- Closes one long side of a painting robot's electronics box against paint mist and washing.
- Origin: middle of that side, at the top of the robot's base. Free height is 207 mm.
- Three frame posts stand behind it, with M5 threads at 0 and ±342.2 mm along the side, at heights of 44 and 164 mm.
- The front and rear walls have their inner faces 358.1 mm from the middle. Each turns the corner with a 2 mm inside radius and laps 26 mm over this wall's outside, leaving 1.9 mm between lap and post. The end screws pass through both.
- It carries no fittings, only knocks in handling.
- It must be earthed against static from the spraying: a toothed washer under the head of the lower middle screw bites through any paint.
- It comes off for service, once the front or the rear wall is off: it then slides out from under the other's lap. 25 a year.

With the neighbours turning both corners, this wall can stay a flat sheet: laser-cut 5052, powder coated, with no bends. A thickness of 1.9 mm fills the space between posts and laps, but only bare: the coat adds about 0.08 mm to each face, which makes such a wall 0.16 mm too thick. So it is cut from 1.6 mm sheet, which is 1.76 mm thick with its coat. The 0.14 mm that is left has room for a coat inside the laps too.

The length is the one size that needs care. A sheet that ran right up to the end walls would foul the inside radius of their bends and hold their laps off its face. So it stops 2 mm short at each end, where the bend begins, and is 712.2 mm long.

It is 205.5 mm high, which leaves 1.5 mm of the space free. Six 6 mm holes give the M5 screws 0.5 mm of play all round. The middle pair halves the free span to 342 mm. The corners have a 1 mm radius, so that they do not cut hands.

The part in CadQuery (millimetres):

```python
"""Left wall. z is the height above the ground, 298 mm below the brief's origin; x runs inward from the inside of the laps to the posts, at WALL_T."""

import cadquery as cq

BASE_H = 298
BOX_L = 720
WALL_T = 1.9  # of the front and rear walls, and the space between their laps and the posts
SIDE_WALL_T = 1.6  # leaves room in that space for the coat
WALL_R = 2
ARM_PLATE_Z = 505
WALL_Z0, WALL_Z1 = BASE_H + 1, ARM_PLATE_Z - 0.5
PILLAR_W = 31.75
PILLAR_Y = BOX_L / 2 - WALL_T - PILLAR_W / 2
SIDE_SCREW_Z = (342, 462)

SIDE_WALL_SCREWS = [(y, z) for y in (-PILLAR_Y, 0, PILLAR_Y) for z in SIDE_SCREW_Z]

half = BOX_L / 2 - WALL_T - WALL_R
wall = (
    cq.Workplane("YZ", origin=(WALL_T - SIDE_WALL_T, 0, 0))
    .moveTo(0, (WALL_Z0 + WALL_Z1) / 2)
    .rect(2 * half, WALL_Z1 - WALL_Z0)
    .extrude(SIDE_WALL_T)
    .edges("|X")
    .fillet(1)
)
screw_holes = cq.Workplane("YZ").pushPoints(SIDE_WALL_SCREWS).circle(6 / 2).extrude(WALL_T)

result = wall.cut(screw_holes)
```
